- Floating plate of a drone's camera mount: the camera's yaw motor hangs under it, two electronic units stand on it.
- Datum: yaw axis; nose to -y.
- Four rubber balls at (±43, ±43) hold it by necks 8 mm across, with grooves 1.5 mm wide.
- Yaw motor below, 35 mm across: three M2.5 screws at 12 mm radius, at 60°, 180° and 300°; cables through its 8 mm hollow shaft, in a nylon tube 8 x 7 mm that passes through the plate and stands 2.5 mm above it; its own lead at (9.5, 0), in a 5 mm hole.
- Controller, 40 x 22 mm: M3 at (±14, -34).
- Video transmitter, 36 x 24 mm, 10 W: M3 at (±14, 31); a 7 mm aerial passes down at (0, 31). The plate should help cool it.
- A screwdriver must pass from below to M3 screws above the plate, at (±56.6, 0) and (0, ±56.6).
- Hung weight: about 0.6 kg. 200 a year.

The balls' grooves ask for 1.5 mm sheet, and with 0.6 kg on four balls that is ample. I use 7075, laser-cut, tumbled so that the edges don't cut the rubber, and anodised. Metal also spreads the transmitter's heat, which a plastic plate would not.

The outline follows from the screwdriver. The plate is 122 x 106 mm over its corners, where the balls sit. At each side a bay 62 mm long leaves a waist 44 mm wide, enough for the 35 mm motor, and frees the two side screws. At front and rear the edge steps back 6 mm, to 47 mm from the axis, which leaves 9.6 mm to the centre of each screw there.

The middle hole is 8.5 mm, which lets the 8 mm nylon tube through. The tube stands above the plate, so no cable rubs on the hole's edge. The aerial gets a 9 mm hole.

The part in build123d (millimetres):

```python
"""Lower damper plate. Its notches let a driver through to the four screws that hold the gimbal on; what hangs on the yaw motor is turned out of the driver's way. It is the video transmitter's heat spreader too."""

import math
from build123d import *

PLATE_T = 1.5
CLEAR = {2: 2.4, 2.5: 2.9, 3: 3.4, 4: 4.5}  # clearance holes
GIMBAL_Y = -62
FEED_Y = -96
DAMPER_XY = 43
DAMPER_NECK = 8
DAMPERS = [(x * DAMPER_XY, y * DAMPER_XY) for x in (-1, 1) for y in (-1, 1)]
LOWER_PLATE, LOWER_NOTCH, LOWER_WAIST = (122, 106), (72, 6), (44, 62)
DRIVER_Y = FEED_Y - GIMBAL_Y
UNIT_HOLES = [(-14, 0), (14, 0)]
SENDER_Y = 31
VIDEO_AERIAL = (7, 13)
UNIT_SCREWS = [(x, y + at) for at in (DRIVER_Y, SENDER_Y) for x, y in UNIT_HOLES]
SERVO_BORE = 8
STATOR_SCREW_R = 12
SERVO_SCREWS, SERVO_LEAD_R, SERVO_LEAD_D = [60, 180, 300], 9.5, 5
STRIP_WAY = SERVO_BORE + 0.5


def around(radius, angles):
    return [(radius * math.cos(math.radians(a)), radius * math.sin(math.radians(a))) for a in angles]


def outline(points, radius=0):
    """A polygon with rounded corners; a point's third number is its own radius."""
    with BuildSketch(mode=Mode.PRIVATE) as plan:
        with BuildLine():
            Polyline([p[:2] for p in points], close=True)
        make_face()
        for p in points:
            if corner := p[2] if len(p) > 2 else radius:
                fillet(plan.vertices().sort_by_distance((*p[:2], 0))[0], corner)
    return plan.sketch


def mirrored(points):
    """The points of an outline, with x turned round."""
    return [(-x, *rest) for x, *rest in points[::-1]]


(x, y), (notch, depth), (waist, gap) = (size / 2 for size in LOWER_PLATE), LOWER_NOTCH, LOWER_WAIST
side = [(waist / 2, gap / 2, 10), (x, gap / 2), (x, y), (notch / 2, y, 3), (notch / 2 - depth, y - depth, 3)]
half = [(a, -b, *r) for a, b, *r in side[::-1]] + side
plan = outline(half + mirrored(half), 8)
with BuildPart() as plate:
    with BuildSketch():
        add(plan)
        Circle(STRIP_WAY / 2, mode=Mode.SUBTRACT)
        with Locations((0, SENDER_Y)):
            Circle(VIDEO_AERIAL[0] / 2 + 1, mode=Mode.SUBTRACT)
        with Locations(UNIT_SCREWS):
            Circle(CLEAR[3] / 2, mode=Mode.SUBTRACT)
        with Locations(DAMPERS):
            Circle(DAMPER_NECK / 2, mode=Mode.SUBTRACT)
        with Locations(around(STATOR_SCREW_R, SERVO_SCREWS)):
            Circle(CLEAR[2.5] / 2, mode=Mode.SUBTRACT)
        with Locations((SERVO_LEAD_R, 0)):
            Circle(SERVO_LEAD_D / 2, mode=Mode.SUBTRACT)
    extrude(amount=PLATE_T)

result = plate.part
```
